The motor that tilts a drone's camera needs a cover that also joins it to the gimbal's arm. Measure from the motor's mounting face. The motor is 40 mm across and 22 mm long, with three M3 threads at radius 15, 6 mm deep. Its far end carries the camera by a round boss of 38 mm, and the camera's side wall turns past at 25 mm. On the near side the arm ends in a disc, 38 mm across and 3 mm thick, with matching screw holes and a 7 mm cable hole. Up to 48 mm across is free. It works outdoors, in dust, and carries less than 0.7 kg. Sixty are needed each year.

One piece can be both seat and cover if it is a cup round the motor. I turn it from 6061, drill three holes and paint it; 60 a year don't pay for a mould, and metal takes heat from the motor.

The 3 mm floor is clamped between arm and motor. M3 x 10 screws pass 6 mm of metal and enter the motor by 4 mm. The outer edge is bevelled 2 mm, which leaves a 40 mm flat for the arm's 38 mm disc. The 7 mm hole carries on the cable's way.

Outside it is 44 mm across with a 1.5 mm wall, so the motor has 0.5 mm of air all round. The wall is 24.2 mm deep. It reaches over the camera's boss and stops 0.8 mm short of the turning side wall. That narrow, bent gap keeps most dust out with no seal to drag on the motor.

The part in CadQuery (millimetres):

```python
"""Tilt housing. The side cylinder; the motor seats on z = 0."""

import cadquery as cq

PAN_MOTOR = (40, 22, 15)
MOTOR_BORE = 7
CAMERA_BOSS = 3
TILT_D, TILT_FLOOR, TILT_WALL, TILT_EDGE, TILT_DEEP = 44, 3, 1.5, 2, PAN_MOTOR[1] + CAMERA_BOSS - 0.8
CLEAR = {3: 3.4, 4: 4.5, 5: 5.5, 6: 6.6}

r = TILT_D / 2
cup = (
    cq.Workplane("XY")
    .workplane(offset=-TILT_FLOOR)
    .circle(r)
    .extrude(TILT_FLOOR + TILT_DEEP)
    .faces("<Z")
    .chamfer(TILT_EDGE)
    .cut(cq.Workplane("XY").circle(r - TILT_WALL).extrude(TILT_DEEP))
    .cut(cq.Workplane("XY").circle(MOTOR_BORE / 2).extrude(-TILT_FLOOR))
    .cut(
        cq.Workplane("XY")
        .polarArray(PAN_MOTOR[2], 270, 360, 3)
        .circle(CLEAR[3] / 2)
        .extrude(-TILT_FLOOR)
    )
)

result = cup
```
